- Job: the rotating output of a robot's last axis. The tool bolts to it, and hoses run through it.
- Datum: the tool face; sizes count back from it.
- Tool: 64 mm spigot 5 mm long, 50 mm bore, eight M4 on a 56 mm circle, 4 mm dowel on the same circle.
- Zero mark: on the tool face's rim, opposite the dowel. It meets a mark on the fixed nose ring.
- Front lip seal, 65 mm shaft, at 9 to 13 mm.
- Crossed roller bearing, 60 mm bore, at 32 to 40 mm. Its inner ring must be clamped.
- Bevel gear, 56 mm bore, at 47.5 to 62 mm, driven through a 3 × 12 mm key.
- Rear lip seal, 55 mm shaft, from 67 mm to the end. Oil lies between the seals.
- Load: 10 kg tool, 20 N m bending, 28 N m peak torque, 600°/s.
- 1,500 a year.

The hose bore and the bearing leave a tube only 2.5 to 7.5 mm thick. Strength isn't the trouble: 28 N m in the 3 mm wall under the gear makes about 2 MPa of shear. Hard-wearing seal tracks and sound threads are, so it is 42CrMo4, turned from tube and ground where seals, bearing and gear sit. Quenched and tempered it has only about 30 HRC, so both seal tracks are induction hardened to at least 45 HRC before they are ground.

The diameters fall from front to rear: 65, 60, 58, 56 and 55 mm. Bearing, clamp and gear all slide on from the rear, each over a smaller step. The bearing stands against the 65 mm shoulder. Between it and the gear there are 7.5 mm, enough for an M58 × 1 thread and a thin ring nut.

The gear is pressed on and keyed. The key's pocket is 1.8 mm deep and leaves 1.2 mm of wall, which is why the press fit shares the torque. The tool's M4 threads are 8 mm deep and pass the bore with 1 mm of metal between, as the tool's pattern dictates.

The rear end enters its seal from the lip's side, and the free lip is only about 53.5 to 54 mm wide. A 0.3 mm chamfer like those on the other edges would leave an edge of 54.4 mm and damage it. So this end has a smooth chamfer at 30° to the axis, 2 mm long, down to 52.7 mm. The lip runs 3 mm from the end, so it still has its full track.

The model, in build123d:

```python
"""Tool flange. Its rear end is at z = 0, and the tool face at z = 71.5."""

import math
from typing import NamedTuple
from build123d import *

X, Y, Z = Vector(1, 0, 0), Vector(0, 1, 0), Vector(0, 0, 1)


class Holes(NamedTuple):
    """Like holes, drilled along way from their mouths or screw seats."""
    at: list
    way: Vector
    d: float
    depth: float
    kind: str = "clear"  # or "tap" (blind), "tap through", "ream" (blind), "ream through", "spot" (a spot face)
    sink: tuple = ()  # counterbore above the seat: diameter, height
    pitch: float = 0  # of a fine thread


class Mark(NamedTuple):
    """A zero mark: a groove between two points of a face that looks along up. The two marks of an axis line up at its zero."""
    start: tuple
    end: tuple
    up: Vector


class Turned(NamedTuple):
    """A piece turned about z from z = 0: steps of (diameter, up to z), with chamfered edges."""
    outside: list
    inside: list = []
    edge: float = 0.5


class Key(NamedTuple):
    """DIN 6885 A, with the depths of its two keyways."""
    width: float
    length: float
    in_shaft: float
    in_hub: float


def spaced(count, first=0.0):
    return [first + 360 * k / count for k in range(count)]


def bolt_circle(centre, way, pcd, angles):
    u, v = (X, Y) if way.Z else (X, Z) if way.Y else (Y, Z)
    return [Vector(centre) + (u * math.cos(math.radians(a)) + v * math.sin(math.radians(a))) * pcd / 2 for a in angles]


def pilot_drill(d):
    """The drill that goes before a reamer."""
    return round(d - 0.2, 1) if d < 13 else d - 0.25


TIGHT = 0.02  # of the bearing's press fit, on the diameter; the gear's has twice as much
MARK_W, MARK_DEPTH = 1.5, 0.8
PITCH = {3: 0.5, 4: 0.7, 5: 0.8, 6: 1, 8: 1.25, 10: 1.5, 12: 1.75, 16: 2}
RUN_OUT, REAM_ROOM, DRILL_POINT = 2.5, 1, 140
LONG_KEY_3 = Key(3, 12, 1.8, 1.4)
J6_BEARING = (60, 76, 8)
J6_SEAL = (65, 72, 4)
J6_REAR_SEAL = (55, 63, 5)
MITRE_D = 75
MITRE_RING = Turned([(68, 8.5), (MITRE_D, 18.9)], [(56, 14.5), (60, 18.9)], 0.3)
NUT_THREAD, THREAD_RELIEF = (58, 1), (56.4, 2)  # M58 x 1; the relief's diameter and width
SEAL_LEAD_IN = (2, 30)  # the smooth chamfer that opens the rear seal's lip: length, angle to the axis
FLANGE = Turned([(J6_REAR_SEAL[0], 6), (56 + 2 * TIGHT, 25), (NUT_THREAD[0], 31.8), (J6_BEARING[0] + TIGHT, 39.5), (J6_SEAL[0], 66.5), (64, 71.5)], [(50, 71.5)], 0.3)
FLANGE_KEY_Z = 16.5
FLANGE_MARK = Mark((0, -28, 71.5), (0, -32, 71.5), Z)
TOOL_SCREWS = (56, spaced(8, 22.5))


def outline(corners, plane=Plane.XY):
    """A sketch through corners (u, v), or (u, v, radius) where the corner is rounded."""
    bends = []
    for before, (u, v, *radius), after in zip(corners[-1:] + corners[:-1], corners, corners[1:] + corners[:1]):
        here = Vector(u, v)
        a, b = (Vector(*before[:2]) - here).normalized(), (Vector(*after[:2]) - here).normalized()
        if radius and radius[0]:
            half = math.radians(a.get_angle(b)) / 2
            reach, bulge = radius[0] / math.tan(half), radius[0] / math.sin(half) - radius[0]
            bends.append([here + a * reach, here + (a + b).normalized() * bulge, here + b * reach])
        else:
            bends.append([here])
    edges = []
    for bend, following in zip(bends, bends[1:] + bends[:1]):
        if len(bend) == 3:
            edges.append(Edge.make_three_point_arc(*bend))
        edges.append(Edge.make_line(bend[-1], following[0]))
    return plane * Face(Wire(edges))


def oblong(width, height, radius=0, at=(0, 0)):
    return [(at[0] + u * width / 2, at[1] + v * height / 2, radius) for u, v in ((-1, -1), (1, -1), (1, 1), (-1, 1))]


def spun(profile, at=(0, 0, 0), way=Z):
    """A profile of (radius, height) revolved about way."""
    return Plane(at, z_dir=way) * Solid.revolve(outline(profile, Plane.XZ), 360, Axis.Z)


def drilled(*patterns):
    """What drills, taps and reamers take out."""
    cuts = []
    for h in patterns:
        r, pitch = h.d / 2, h.pitch or PITCH.get(h.d, 0)
        profile = [(0, -h.sink[1]), (h.sink[0] / 2, -h.sink[1]), (h.sink[0] / 2, 0), (r, 0)] if h.sink else [(0, 0), (r, 0)]
        profile.append((r, h.depth))
        if h.kind in ("tap", "ream"):
            core, end = ((h.d - pitch) / 2, h.depth + RUN_OUT * pitch) if h.kind == "tap" else (pilot_drill(h.d) / 2, h.depth + REAM_ROOM)
            profile += [(core, h.depth), (core, end), (0, end + core / math.tan(math.radians(DRILL_POINT / 2)))]
        else:
            profile.append((0, h.depth))
        cuts += [spun(profile, p, h.way) for p in h.at]
    return cuts


def slot(start, end, up, width, height):
    """A round-ended slot between two centres on its floor."""
    along = Vector(end) - Vector(start)
    with BuildPart() as cut:
        with BuildSketch(Plane(Vector(start) + along / 2, along, up)):
            SlotCenterToCenter(along.length, width)
        extrude(amount=height)
    return cut.part


def engraved(*marks):
    return [slot(Vector(m.start) - m.up * MARK_DEPTH, Vector(m.end) - m.up * MARK_DEPTH, m.up, MARK_W, 2 * MARK_DEPTH) for m in marks]


def contour(steps, edge, out):
    """The (radius, z) line of turned steps; out is 1 outside and -1 in a bore."""
    line, start = [], 0
    for k, (d, end) in enumerate(steps):
        rises = [out * (d - steps[n][0]) / 2 if 0 <= n < len(steps) else 99 for n in (k - 1, k + 1)]
        first, last = (0 if d == 0 else rise if rise < edge + 0.25 else edge for rise in rises)
        line += [(d / 2 - out * first, start), (d / 2, start + first)] if first > 0 else [(d / 2, start)]
        line += [(d / 2, end - last), (d / 2 - out * last, end)] if last > 0 else [(d / 2, end)]
        start = end
    return [p for k, p in enumerate(line) if k == 0 or math.dist(p, line[k - 1]) > 0.001]


def half_section(t):
    """The sketch that is revolved to a turned piece."""
    inner = contour(t.inside, t.edge, -1) if t.inside else [(0, 0), (0, t.outside[-1][1])]
    return outline(contour(t.outside, t.edge, 1) + inner[::-1], Plane.XZ)


def key_seat(shaft, key, z):
    """The round-ended pocket for a key, on the +x side of a shaft."""
    with BuildPart() as pocket:
        with BuildSketch(Plane.YZ.offset(shaft / 2 - key.in_shaft)):
            with Locations((0, z)):
                SlotOverall(key.length, key.width, rotation=90)
        extrude(amount=key.width)
    return pocket.part


def on_face(z, circle, way, *hole, **more):
    """A bolt circle on an end face of a turned piece."""
    return Holes(bolt_circle((0, 0, z), Z, *circle), way, *hole, **more)


TOOL_HOLES, TOOL_DOWEL = on_face(71.5, TOOL_SCREWS, -Z, 4, 8, "tap"), on_face(71.5, (TOOL_SCREWS[0], [90]), -Z, 4, 6, "ream")


def turned(shape, *holes):
    with BuildPart() as piece:
        revolve(half_section(shape), Axis.Z)
        if holes:
            add(drilled(*holes), mode=Mode.SUBTRACT)
    return piece.part


(d, width), shoulder = THREAD_RELIEF, FLANGE.outside[2][1]
(length, angle), r = SEAL_LEAD_IN, J6_REAR_SEAL[0] / 2
slope = math.tan(math.radians(angle))
with BuildPart() as flange:
    add(turned(FLANGE, TOOL_HOLES, TOOL_DOWEL))
    add(spun(oblong(width, width, at=((d + width) / 2, shoulder - width / 2))), mode=Mode.SUBTRACT)
    add(spun([(r - slope * (length + 1), -1), (r + slope, -1), (r + slope, length + 1)]), mode=Mode.SUBTRACT)  # the cut runs 1 mm past both ends of the chamfer
    add([key_seat(MITRE_RING.inside[0][0], LONG_KEY_3, FLANGE_KEY_Z), *engraved(FLANGE_MARK)], mode=Mode.SUBTRACT)

result = flange.part
```
